The undriven end of a crawler track needs a pulley.

- Belt: T10, 50 wide, with a guide rib in its middle, 5 wide and 4 high. The pulley at the other end has 28 teeth, and both runs must match it.
- Datum: the pulley's inner face, measured outward.
- Axle: fixed, 17 across, for two bearings of 17 x 30 x 7 whose outer faces lie at 0.5 and 42.5. A circlip follows at 42.5, and a 15 mm hexagon needs a spanner from outside.
- Room: hull plate 3.5 inside the datum, outer plate at 50.
- Load: about 500 N of belt pull, up to 45 rpm.
- Wet, washed by hand, no lubricant on the belt.
- 60 a year, two in each robot; low mass matters.

At 60 a year a mould does not pay, so the pulley is turned from acetal bar and its teeth are milled. Acetal needs no coating in the wet and runs dry against the belt.

It has 28 teeth, 87.24 across, and is 49 wide. The gaps have 2 mm root corners, which a 4 mm cutter leaves. A groove 6 wide round the middle takes the belt's rib and keeps the belt on track, so there are no flanges.

Both bearings press into seats 0.09 under size, against shoulders that leave 28 mm of smaller bore between them. The load falls between the two.

Pockets from the outer side leave five 4 mm spokes, a 3 mm web at the inner face and 2.6 mm of rim under the groove. The outer end is recessed by 6.5 mm, 74 across, so circlip pliers and spanner reach the axle.

CAD program (FreeCAD, mm):

```python
"""Idler pulley."""

import math
import FreeCAD as App
import Part
from FreeCAD import Vector

UP = Vector(0, 0, 1)
LEAD_IN = 0.4
PULLEY_TEETH = 28
RIB_H = 4
RIB_GROOVE = 6
PULLEY_Y, PULLEY_W, PULLEY_R = 108.5, 49, 43.62
GAP_W, GAP_DEPTH, GAP_FLANK, GAP_CORNER = 6.6, 3.4, 25, 2
SPOKES, SPOKE_T, SPOKE_POCKET_Z, PULLEY_HUB_R, PULLEY_RIM_R = 5, 4, 3, 18.5, 36.5
IDLER_SPAN = 42  # over both idler bearings
WHEEL_BEARING = (17, 30, 7)
INBOARD_BEARING_Y = 109


def half_section(*corners):
    """The half section of a round piece through (r, z); a third number chamfers that corner."""
    points = []
    for before, (r, z, *edge), after in zip(corners[-1:] + corners[:-1], corners, corners[1:] + corners[:1]):
        here = Vector(r, 0, z)
        if edge:
            for other in (before, after):
                points.append(here + (Vector(other[0], 0, other[1]) - here).normalize() * edge[0])
        else:
            points.append(here)
    return Part.Face(Part.makePolygon(points + points[:1]))


def eased(prism, r):
    """The upright prism, PULLEY_W high, as a cutter leaves it: its sharp corners rounded."""
    return prism.makeFillet(r, [e for e in prism.Edges if abs(e.Length - PULLEY_W) < 1e-6])


def around(shape, count, start):
    """Copies of the shape spread evenly about the axis."""
    return [shape.rotated(Vector(), UP, start + i * 360 / count) for i in range(count)]


def tooth_gap():
    """One T10 gap, on +x; its corners are those of a 4 mm cutter."""
    half = lambda depth: GAP_W / 2 - depth * math.tan(math.radians(GAP_FLANK))
    root = PULLEY_R - GAP_DEPTH
    points = [
        Vector(root, -half(GAP_DEPTH), 0),
        Vector(PULLEY_R + 1, -half(-1), 0),
        Vector(PULLEY_R + 1, half(-1), 0),
        Vector(root, half(GAP_DEPTH), 0),
    ]
    gap = Part.Face(Part.makePolygon(points + points[:1])).extrude(UP * PULLEY_W)
    corners = [e for e in gap.Edges if abs(e.Length - PULLEY_W) < 1e-6 and e.CenterOfMass.x < PULLEY_R]
    return gap.makeFillet(GAP_CORNER, corners)


def pulley_rim():
    """Corners of the toothed rim from the inner face out, with the groove for the belt's rib."""
    a, b, r = (PULLEY_W - RIB_GROOVE) / 2, (PULLEY_W + RIB_GROOVE) / 2, PULLEY_R - RIB_H - 0.5
    return (PULLEY_R, 0, LEAD_IN), (PULLEY_R, a), (r, a), (r, b), (PULLEY_R, b), (PULLEY_R, PULLEY_W, LEAD_IN)


def spoke_pocket():
    """The pocket between two spokes, on +x."""
    def at(r, side):
        angle = side * (math.pi / SPOKES - math.asin(SPOKE_T / 2 / r))
        return Vector(r * math.cos(angle), r * math.sin(angle), SPOKE_POCKET_Z)

    hub, rim = PULLEY_HUB_R, PULLEY_RIM_R
    outline = Part.Wire([
        Part.LineSegment(at(hub, -1), at(rim, -1)).toShape(),
        Part.Arc(at(rim, -1), Vector(rim, 0, SPOKE_POCKET_Z), at(rim, 1)).toShape(),
        Part.LineSegment(at(rim, 1), at(hub, 1)).toShape(),
        Part.Arc(at(hub, 1), Vector(hub, 0, SPOKE_POCKET_Z), at(hub, -1)).toShape(),
    ])
    return eased(Part.Face(outline).extrude(UP * PULLEY_W), 6.5)


PLASTIC_PRESS = 0.09


def make_idler_pulley():
    seat, first = (WHEEL_BEARING[1] - PLASTIC_PRESS) / 2, INBOARD_BEARING_Y - PULLEY_Y
    a, b, face = first + WHEEL_BEARING[2], first + IDLER_SPAN - WHEEL_BEARING[2], first + IDLER_SPAN
    section = half_section(*pulley_rim(), (37, PULLEY_W), (37, face), (seat, face, LEAD_IN), (seat, b), (13.5, b), (13.5, a), (seat, a), (seat, 0, LEAD_IN))
    # the seam of the round faces falls in a tooth gap
    section.rotate(Vector(), UP, 180 / PULLEY_TEETH)
    pulley = section.revolve(Vector(), UP, 360)
    pulley = pulley.cut(around(tooth_gap(), PULLEY_TEETH, 180 / PULLEY_TEETH))
    pulley = pulley.cut(around(spoke_pocket(), SPOKES, 0))  # between the spokes
    return pulley.removeSplitter()


result = make_idler_pulley()
Part.show(result)
```
